- Job: carry a small Hall thruster off the end wall of a 150 kg satellite.
- Datum: the wall's outer face, and the stand's axis square to it.
- The wall has four M5 threaded inserts on a 204 mm circle, at 45 degrees to the vertical.
- The thruster's aiming ring, 150 mm outside and 120 mm inside, must land 38 mm above the wall. It has four M5 threads on a 135 mm circle, at 0, 90, 180 and 270 degrees, reached from the wall's side.
- Two gas tubes and a cable run through the middle into the wall. They reach up to 46 mm from the axis.
- Ring, thruster and radiator weigh 1.9 kg, centred 80 mm above the wall. Launch gives 35 g in any direction, so 650 N.
- Vacuum and full sunlight.
- 300 a year.

Sideways, 650 N at 80 mm makes 52 Nm. The worst push runs along the diagonal through two of the wall's screws. These sit 102 mm either side of the axis and take it alone, so each sees about 52,000/(2 × 102) = 255 N. A thin shell is enough, and a hollow one leaves the middle free for tubes and cable.

I spin it from 2 mm 5052-H32, which forms well. Turning a 220 mm flange from solid would waste nearly all the metal, and 300 a year don't pay for press tools. The wall flares 12 mm over its height, so the piece slips off its mandrel, and the corners follow a 6 mm radius.

The top is a flat ring round a 100 mm opening, which clears the tubes by 4 mm. Its flat reaches 73 mm from the axis inside, just past the screw heads at 72 mm. The foot is a 220 mm flange. All eight 5.5 mm holes are drilled in a jig after spinning, and the piece is painted.

The model, in CadQuery:

```python
"""Thruster cone, drawn upside down: the wall's face is z = 36, and the aiming ring's seat is z = -2."""

from math import atan2, tan
import cadquery as cq

PIGTAIL_HOLE = 50
CONE_T, CONE_R, CONE_H, CONE_TOP_D, CONE_FOOT_D, CONE_FLANGE_D, CONE_PCD = 2, 6, 38, 160, 184, 220, 204
WEDGE_D = 150
WEDGE_WALL = 15
CLEAR = {3: 3.4, 4: 4.5, 5: 5.5, 8: 9}


def drilled(pcd, start_angle, z):
    """Four holes through the sheet whose upper face is at z."""
    return (
        cq.Workplane("XY", origin=(0, 0, z))
        .polarArray(pcd / 2, start_angle, 360, 4)
        .circle(CLEAR[5] / 2)
        .extrude(-CONE_T)
    )


def spun_line(points, radius, thickness):
    """The wall of a spun piece: its mandrel's line with round corners, and the same a thickness further out."""
    start, top, foot, end = points
    shift = thickness * tan(atan2(foot[1] - top[1], foot[0] - top[0]) / 2)
    outer_top = (top[0] + shift, top[1] - thickness)
    outer_foot = (foot[0] + shift, foot[1] - thickness)
    wall = (
        cq.Workplane("XZ")
        .polyline([
            start, top, foot, end,
            (end[0], end[1] - thickness), outer_foot, outer_top, (start[0], start[1] - thickness),
        ])
        .close()
        .revolve(360, (0, 0), (0, 1))
    )
    bends = [
        (top, radius),
        (outer_top, radius + thickness),
        (foot, radius),
        (outer_foot, radius - thickness),
    ]
    for (x, _), bend in bends:
        wall = wall.edges("%CIRCLE").filter(lambda e: abs(e.radius() - x) < 0.01).fillet(bend)
    return wall


CONE_LINE = [(PIGTAIL_HOLE, 0), (CONE_TOP_D / 2 - CONE_T, 0), (CONE_FOOT_D / 2 - CONE_T, CONE_H - CONE_T), (CONE_FLANGE_D / 2, CONE_H - CONE_T)]
WEDGE_PCD = WEDGE_D - WEDGE_WALL

result = (
    spun_line(CONE_LINE, CONE_R, CONE_T)
    .cut(drilled(WEDGE_PCD, 0, 0))
    .cut(drilled(CONE_PCD, 45, CONE_H - CONE_T))
)
```
